One half of a universal joint, used at three places on each leg of a motion platform: 216 a year.

Datum is the pin's centre. The pin belongs to a bought one-piece cross: journals of 32, 124 over their ends, arms of 36. It turns in two needle cups, 48 outside, whose outer ends lie at ±67.5 and are held by 1.75 mm snap rings for a 48 bore. The cups go in from outside after the cross.

The mounting face lies 111 from the pin, with a bore of 80 to centre on and four M12 screws on a 124 circle, 47° from the pin line. They are tightened with the joint complete. At one place a locknut of 70 and a shaft end stand 9 mm proud of that face.

The mating half has ears 74 out, rounded to 35 about its pin with 8 mm bevels at the tips, and swings 45°. The leg's force is 32 kN, up to a quarter of it along the pin.

The force along the pin decides the steel. One ear takes all of it, 8 kN at 70 mm from the thinnest place, where the neck is 14.4 thick and 70 wide. With half the thrust added, that is about 250 MPa, so I use quenched and tempered 42CrMo4. The flange is turned from bar, the ears are milled from four sides, and both are bored in line.

At 45° the mating ears reach 71 mm below the pin, so the throat is 76 deep. The cross is longer than the 96 mm between the ears. Their inner faces therefore open by 9 mm toward the tips, and the cross can be tilted in before the cups.

Below the ears the body narrows to a neck. The screws stand beside it, where a driver passes the finished joint. The flange is 150 across and 15 thick, with a 3 mm spigot. A recess of 72, 13 deep from the spigot's face, clears the locknut and shaft end.

CAD program (CadQuery, mm):

```python
"""Fork."""

import math
import cadquery as cq


def sin(a): return math.sin(math.radians(a))


def cos(a): return math.cos(math.radians(a))


def ring(radius, angles): return [(radius * cos(a), radius * sin(a)) for a in angles]


CLEAR = {4: 4.5, 5: 5.5, 6: 6.6, 8: 9, 10: 11, 12: 13.5, 16: 17.5}
SPIGOT_PLAY = 0.12
FORK_H = 111
EAR_R, EAR_IN, EAR_OUT, EAR_TIP = 35, 48, 74, 8
EAR_TAPER, TAPER_Z = 9, -10  # the ears open toward their tips, so that the cross threads in
THROAT, THROAT_R, NECK_Y, NECK_Z, NECK_R = 76, 22, 55, 56, 10.5
FLANGE_D = 150
FLANGE_T = 15
FORK_BOLTS = ring(62, (43, 137, 223, 317))  # between the ears of both forks, where a driver passes the finished joint
SPIGOT_D, SPIGOT_H, NUT_ROOM_D, NUT_ROOM_DEPTH = 80, 3, 72, 13
CUP_D = 48
CUP_OUT = 67.5
CLIP_GROOVE_D = 50.5
CLIP_GROOVE_W = 1.85


def fork_front(height):
    """A fork seen across its pin: two ears and the throat."""
    toe = NECK_Y + NECK_R + 0.2
    half = [
        (toe, -height - 1),
        (toe, -height),
        (NECK_Y, -height),
        (NECK_Y, NECK_Y - EAR_OUT - NECK_Z),
        (EAR_OUT, -NECK_Z),
        (EAR_OUT, EAR_R - EAR_TIP),
        (EAR_OUT - EAR_TIP, EAR_R),
        (EAR_IN + EAR_TAPER, EAR_R),
        (EAR_IN, TAPER_Z),
        (EAR_IN, -THROAT),
    ]
    return (
        cq.Workplane("YZ")
        .polyline(half + [(-y, z) for y, z in reversed(half)])
        .close()
        .extrude(EAR_R, both=True)
        .edges("|X")
        .filter(lambda e: abs(abs(e.Center().y) - NECK_Y) < 0.01)
        .fillet(NECK_R)
        .edges("|X")
        .filter(lambda e: abs(e.Center().z + THROAT) < 0.01)
        .fillet(THROAT_R)
    )


def fork_side(height):
    """A fork seen along its pin."""
    return (
        cq.Workplane("XZ")
        .moveTo(-EAR_R, 0)
        .threePointArc((0, EAR_R), (EAR_R, 0))
        .lineTo(EAR_R, -height - 1)
        .lineTo(-EAR_R, -height - 1)
        .close()
        .extrude(FLANGE_D, both=True)
    )


flange_top = FLANGE_T - FORK_H
spigot = (SPIGOT_D - SPIGOT_PLAY) / 2
spigot_end = -FORK_H - SPIGOT_H

# flange and spigot, with 1 mm chamfers
flange = (
    cq.Workplane("XZ")
    .polyline([
        (0, spigot_end),
        (spigot - 1, spigot_end),
        (spigot, spigot_end + 1),
        (spigot, -FORK_H),
        (FLANGE_D / 2 - 1, -FORK_H),
        (FLANGE_D / 2, -FORK_H + 1),
        (FLANGE_D / 2, flange_top),
        (0, flange_top),
    ])
    .close()
    .revolve(360, (0, 0), (0, 1))
)

# cup bore of one ear, with its clip groove and lead-in
cup_bore = (
    cq.Workplane("XY")
    .polyline([
        (0, 0),
        (CUP_D / 2, 0),
        (CUP_D / 2, CUP_OUT),
        (CLIP_GROOVE_D / 2, CUP_OUT),
        (CLIP_GROOVE_D / 2, CUP_OUT + CLIP_GROOVE_W),
        (CUP_D / 2, CUP_OUT + CLIP_GROOVE_W),
        (CUP_D / 2, EAR_OUT - 0.5),
        (CUP_D / 2 + 0.5, EAR_OUT),
        (0, EAR_OUT),
    ])
    .close()
    .revolve(360, (0, 0), (0, 1))
)

bolt_holes = (
    cq.Workplane("XY", origin=(0, 0, flange_top))
    .pushPoints(FORK_BOLTS)
    .circle(CLEAR[12] / 2)
    .extrude(-FLANGE_T)
)

nut_room = (
    cq.Workplane("XY", origin=(0, 0, spigot_end))
    .circle(NUT_ROOM_D / 2)
    .extrude(NUT_ROOM_DEPTH)
)

result = (
    fork_front(FORK_H - FLANGE_T)
    .intersect(fork_side(FORK_H - FLANGE_T))
    .union(flange)
    .cut(cup_bore)
    .cut(cup_bore.mirror("XZ"))
    .cut(bolt_holes)
    .cut(nut_room)
)
```
